Top cover of a centrifugal fan's spiral housing, which also carries the inlet cone. Positions are in mm from the wheel's axis, with angles anticlockwise from +x, seen from above.

- It lies on the housing's 1.5 mm wall. The wall's inner face has arcs of radius 190 about (12, 12) from 238° to 360°, 215 about (−13, 22) from 0° to 90°, and 240 about (−23, −3) from 90° to 180°. Flats of 10 mm join them. It then runs straight to (−263, −183).
- The wall's other end rounds a tongue of radius 13.5 about (−104, −155) and stops at (−118, −185).
- Pegs of 6 × 1.5 mm, 1.5 mm high, stand on the wall at (−93, −147), (203, 17), (−18, 238) and (−264, −178).
- The 300 mm wheel is fitted from above, with the lid already in place.
- The cone's rim is 348 mm across. It takes six M6 screws from above, on a 326 mm circle from 30°.
- Pressure inside: about 900 Pa. Yearly need: 400.

The lid must close the housing and still let the wheel through. Its opening is 306 mm, which gives the 300 mm wheel 3 mm all round. The cone's rim then covers the edge by 21 mm.

It is a flat piece of 1.5 mm DC01, laser cut. Its outline follows the wall 8 mm outside the inner face, so 6.5 mm project past the wall's outer side. That ledge gives room for a fillet weld. Across the outlet the edge runs straight from one end of the wall to the other.

Four 6.4 mm holes drop over the wall's pegs and pull the rolled wall to its true shape before welding.

Sheet this thin would hold only one and a half turns of an M6 thread. Six holes of 8.7 mm therefore take clinch nuts from below, and the cone can be screwed on from above. The lid is powder coated with the nuts' places masked.

The part in FreeCAD (millimetres):

```python
"""Scroll lid. It closes the scroll and carries the cone; the impeller passes its opening."""

import FreeCAD as App
import Part
from FreeCAD import Vector
from math import cos, hypot, radians, sin

SHEET = 1.5
SEAM = 0.2  # play of a peg, across its corners, in its hole
CLINCH = {4: (5.4, 7.9, 2), 5: (6.4, 8.7, 2), 6: (8.7, 11, 4)}  # hole, body, height
PEG_W = 6
SCROLL_CENTRE, SCROLL_TONGUE = Vector(12, 12, 0), 238  # of the first arc; degrees at which it starts
SCROLL_ARCS = ((190, 360 - SCROLL_TONGUE), (215, 90), (240, 90))  # inside radius, angle
SCROLL_FLAT, SCROLL_NOSE_R, SCROLL_CHEEK, SCROLL_OUTLET = 10, 12, 30, 180
IMPELLER_D = 300
CONE_CIRCLE = 326
CONE_SCREWS = 6
CONE_TURN = 180 / CONE_SCREWS
LID_RIM = 8
FAN_OPENING = IMPELLER_D + 6
X = Vector(1, 0, 0)
Z = Vector(0, 0, 1)


def turned(vector, angle):
    """The vector turned about z."""
    return App.Rotation(Z, angle).multVec(vector)


def ring_of(diameter, count, start=0):
    return [Vector(diameter / 2 * cos(radians(start + 360 * k / count)), diameter / 2 * sin(radians(start + 360 * k / count)), 0) for k in range(count)]


def drill(points, d):
    """Cutters for holes through the sheet at these points."""
    return [Part.makeCylinder(d / 2, SHEET + 2, p - Z) for p in points]


def advance(here, way, step):
    """The point and direction after one step."""
    if isinstance(step, tuple):
        radius, angle = step
        spoke = turned(way, -90 if angle > 0 else 90) * radius
        return here - spoke + turned(spoke, angle), turned(way, angle)
    return here + way * step, way


def walk(start, heading, path):
    """The point and direction at which each step begins, and at the end; path has lengths and (radius, angle) turns to the left, or to the right if the angle is negative."""
    marks = [(start, turned(X, heading))]
    for step in path:
        marks.append(advance(*marks[-1], step))
    return marks


def beside(mark, offset):
    """The point at a distance to the right of a mark."""
    here, way = mark
    return here + turned(way, -90) * offset


def alongside(start, heading, path, offset):
    """The edges that run at a distance to the right of a path."""
    marks = walk(start, heading, path)
    edges = []
    for mark, end, step in zip(marks, marks[1:], path):
        a, b = beside(mark, offset), beside(end, offset)
        if isinstance(step, tuple):
            radius, angle = step
            middle = beside(advance(*mark, (radius, angle / 2)), offset)
            edges.append(Part.Arc(a, middle, b).toShape())
        else:
            edges.append(Part.makeLine(a, b))
    return edges


def peg_hole(t):
    return round(hypot(PEG_W, t) + SEAM, 1)


SCROLL_PATH = [SCROLL_CHEEK, (SCROLL_NOSE_R + SHEET, SCROLL_TONGUE - 360), *[step for arc in SCROLL_ARCS for step in (SCROLL_FLAT, arc)], SCROLL_OUTLET]
SCROLL_START = SCROLL_CENTRE + turned(X, SCROLL_TONGUE) * SCROLL_ARCS[0][0] - walk(Vector(0, 0, 0), 90, SCROLL_PATH[:3])[-1][0]
SCROLL_PEGS = [beside((end, way), SHEET / 2) - way * (SCROLL_FLAT / 2) for end, way in walk(SCROLL_START, 90, SCROLL_PATH)[3::2]]

rim = alongside(SCROLL_START, 90, SCROLL_PATH, LID_RIM)
closing = Part.makeLine(rim[-1].Vertexes[-1].Point, rim[0].Vertexes[0].Point)
lid = Part.Face(Part.Wire([*rim, closing])).extrude(Z * SHEET)
holes = drill([Vector(0, 0, 0)], FAN_OPENING)
holes += drill(ring_of(CONE_CIRCLE, CONE_SCREWS, CONE_TURN), CLINCH[6][0])
holes += drill(SCROLL_PEGS, peg_hole(SHEET))

result = lid.cut(holes)
Part.show(result)
```
